An ultrasonic sensor and a camera look forwards through the bumper bar of a robotic mower. This frame holds them in the bar's front. Datum: the middle of the bar's front face, x across, depth inwards, mm.
- Bar face: curved to a radius of 750, wall 3.
- Opening: a slot with round ends, 100 × 28, narrowing inwards by 2°.
- Sensors: two, at x ±20, each in a rubber sleeve for an 18 hole in a panel about 2 thick. The sleeves' heads are 23 across and 4.5 high, and must stay behind the bar's face.
- Standing proud of the face: 2 at most. Depth: 12 at most.
- The bar strikes obstacles first, with up to 1.6 J.
- Jets of water must not get in; the frame is never taken out.
- Quantity: 3,000 a year.

Since the sensors look out through their own holes, the frame needn't be clear. It must be tough, because the bar hits first, and so I take polycarbonate, injection moulded.

It is a shallow tray. The floor lies 6 mm behind the face and is 2 mm thick, which suits the sleeves. Their 4.5 mm heads then end about 1 mm behind the curved face, so a flat obstacle doesn't touch them. The tray is about 24 mm wide at the floor, just enough for the 23 mm heads.

The side walls taper by 2° like the opening and guide the frame into line, with about 0.1 mm of play on each side for the glue. A flange reaches about 2 mm past the slot all round and follows the bar's curve, 1 mm proud. It covers the joint and gives the glue a seat that a blow presses shut. A cross rib stands between the two sensors. It is 1.2 mm thick at its root, 0.6 of the floor that carries it. At 4 mm, twice the floor, it would cool last and leave sinks and voids.

The part in build123d (millimetres):

```python
"""Sensor window. The origin is the middle of the bar's front face; x runs across, y up and z forwards out of the bar, so depths are negative z."""

import math
from build123d import *

DRAFT = 1
TUB_DRAFT = 0.6
SIDES = (1, -1)
BAR_PLAN = [(209, -372, 7), (209, -456, 20), (0, -507, 750)]
SENSOR_Z = 190
SENSOR_D = 22
EYE_X = 20
WINDOW = (100, 28)


def tan(degrees):
    return math.tan(math.radians(degrees))


def both(half):
    return half + [(-p[0], *p[1:]) for p in reversed(half) if p[0]]


def oblong(x, y0, y1, r):
    return both([(x, y0, r), (x, y1, r)])


def corner_arcs(points, by=0.0, z=0.0):
    """Start, middle, end, centre and angle of each corner's arc, with the outline moved inward by so much."""
    spots = [Vector(p[0], p[1], z) for p in points]
    turn = math.copysign(1, sum(a.cross(b).Z for a, b in zip(spots, spots[1:] + spots[:1])))
    arcs = []
    for k, spot in enumerate(spots):
        into, away = (spot - spots[k - 1]).normalized(), (spots[(k + 1) % len(spots)] - spot).normalized()
        bend = math.atan2(into.cross(away).Z, into.dot(away))
        left = Vector(-into.Y - away.Y, into.X + away.X).normalized()
        spot += left * (turn * by / math.cos(bend / 2))
        r = points[k][2] if len(points[k]) > 2 else 0
        r = r and max(r - by * turn * math.copysign(1, bend), 0.3)
        reach, centre = r * abs(math.tan(bend / 2)), spot + left * math.copysign(r / math.cos(bend / 2), bend)
        arcs.append((spot - into * reach, centre - left * math.copysign(r, bend), spot + away * reach, centre, math.degrees(bend) * bool(r)))
    return arcs


def outline(points, by=0.0, z=0.0):
    """A face from corners (x, y, radius)."""
    arcs, edges = corner_arcs(points, by, z), []
    for arc, following in zip(arcs, arcs[1:] + arcs[:1]):
        edges += [Edge.make_three_point_arc(*arc[:3])] if arc[4] else []
        edges += [Edge.make_line(arc[2], following[0])] if (arc[2] - following[0]).length > 1e-6 else []
    return Face(Wire(edges))


def tower(points, z0, z1, draft=DRAFT, by=0.0):
    """An outline at z0, extruded to z1 and narrowing by the draft; its walls are planes and cones."""
    if not draft:
        return Solid.extrude(outline(points, by, z0), (0, 0, z1 - z0))
    far = by + abs(z1 - z0) * tan(draft)
    pairs = list(zip(corner_arcs(points, by, z0), corner_arcs(points, far, z1)))
    faces = [outline(points, by, z0), outline(points, far, z1)]
    for (a, b), (c, d) in zip(pairs, pairs[1:] + pairs[:1]):
        faces.append(Face(Wire.make_polygon([a[2], c[0], d[0], b[2]])))
        if a[4] and math.dist(tuple(a[3])[:2], tuple(b[3])[:2]) < 1e-6:
            faces.append(Face.revolve(Edge.make_line(a[0], b[0]), abs(a[4]), Axis(a[3], (0, 0, a[4]))))
        elif a[4]:
            faces.append(Face.make_surface_from_curves(Edge.make_three_point_arc(*a[:3]), Edge.make_three_point_arc(*b[:3])))
    return Solid(Shell(faces)).fix()


def peg(d, z0, z1, draft=0.0, at=(0, 0)):
    """A round of diameter d at z0, narrowing toward z1 by the draft."""
    plane, length = Plane((at[0], at[1], z0), z_dir=(0, 0, z1 - z0)), abs(z1 - z0)
    return Solid.make_cone(d / 2, d / 2 - length * tan(draft), length, plane) if draft else Solid.make_cylinder(d / 2, length, plane)


def rib(a, b, z0, z1, t=2.0):
    """A drafted rib from a to b, t thick at its root z0."""
    across = Vector(a[1] - b[1], b[0] - a[0]).normalized() * (t / 2)
    return tower([(p[0] + s * across.X, p[1] + s * across.Y) for p, s in ((a, 1), (b, 1), (b, -1), (a, -1))], z0, z1, TUB_DRAFT)


def place(origin, way=(0, 0, 1), x=None):
    """The location that puts a piece's z along way."""
    return Plane(origin, x_dir=x or ((0, 1, 0) if abs(way[0]) > 0.9 else Vector(0, 0, 1).cross(Vector(way)) if abs(way[2]) < 0.9 else (1, 0, 0)), z_dir=way).location


AHEAD = (0, -1, 0)
CUT_OUT, KEEP = Mode.SUBTRACT, Mode.INTERSECT
BAR_R = BAR_PLAN[-1][2]
BAR_NOSE = BAR_PLAN[-1][1] + BAR_R * (math.hypot(1, (BAR_PLAN[1][1] - BAR_PLAN[2][1]) / BAR_PLAN[1][0]) - 1)
WINDOW_PLACE = place((0, BAR_NOSE, SENSOR_Z), AHEAD)
WINDOW_DEPTH = 6


def stadium(by=0.0):
    return oblong(WINDOW[0] / 2 - by, by - WINDOW[1] / 2, WINDOW[1] / 2 - by, WINDOW[1] / 2 - by - 0.2)


def bar_face(by=0.0):
    """All that lies behind the bar's front, in the window's frame."""
    return WINDOW_PLACE.inverse() * peg(2 * (BAR_R - by), 150, 230, 0, (0, BAR_NOSE + BAR_R))


with BuildPart() as window:
    add(tower(stadium(), 1, -WINDOW_DEPTH - 2, 2, 0.05))
    add(tower(stadium(), -3, 2, 2, -2) - bar_face(0.05))
    add(bar_face(-1), mode=KEEP)
    add(tower(stadium(), 2, -WINDOW_DEPTH, 3, 1.6), mode=CUT_OUT)
    add(rib((0, 1 - WINDOW[1] / 2), (0, WINDOW[1] / 2 - 1), -WINDOW_DEPTH - 1, -1, 1.2))  # between the two eyes; 0.6 of the floor, against sinks
    add([peg(SENSOR_D - 4, 0, -10, 0, (s * EYE_X, 0)) for s in SIDES], mode=CUT_OUT)

result = window.part
```
